Eight short axles carry the guide rollers of a forklift's mast and carriage, 1,600 a year, each standing on a flat steel wall 15 or 20 mm thick. From the wall, the roller's hub (40 mm bore) sits between 10 and 35 mm and its tread is centred at 25; the web of the channel it runs in is 43 mm away, and a replaceable sliding pad on the axle's end must bear on that web with adjustable play. The roller load across the axle is 10.5 kN with rated load and up to 14 kN when the lift stalls, the flanges leave at least 110 mm, and a rental depot must be able to take the axle off from behind the wall.

I separate the loads. A hollow dowel of 25 mm, sunk 8 mm into the stub's foot, takes the shear: 14 kN on the 25 x 6.5 mm between the chamfers is 86 MPa. An M16 screw through the dowel only holds the foot down. The foot is 70 mm across, so the tipping moment of 14 kN x 25 mm asks 10 kN of the screw, and with screw and dowel drawn out backward the stub is free.

It is turned from quenched and tempered 42CrMo4 bar in line with its one axis. A 52 mm step at 10 mm sets the hub off the wall, the 40 mm seat follows, and a groove at 35 mm takes a circlip.

The end stops at 40 mm, clear of the web. A 30 mm pocket, 5.8 mm deep, holds the pad, and shims beneath it set the play. The M16 thread runs right through to the pocket.

CAD program (CadQuery, mm):

```python
"""Roller stub."""

import cadquery as cq

DOWEL = 25
PAD_R = 15
PAD_FLOOR = 34.2

DOWEL_SOCKET_R = DOWEL / 2 + 0.05
ROLLER_STUB = [(0, 8), (DOWEL_SOCKET_R, 8), (DOWEL_SOCKET_R, 0.5), (DOWEL_SOCKET_R + 0.5, 0), (35, 0), (35, 8), (26, 8), (26, 10), (20, 10), (20, 35), (18.75, 35), (18.75, 36.85), (20, 36.85), (20, 39), (19, 40),
               (PAD_R, 40), (PAD_R, PAD_FLOOR), (0, PAD_FLOOR)]

stub = (
    cq.Workplane("XZ")
    .polyline(ROLLER_STUB)
    .close()
    .revolve(360, (0, 0), (0, 1))
    .faces(">Z")
    .workplane(origin=(0, 0, 40))
    .hole(16)
)

result = stub
```
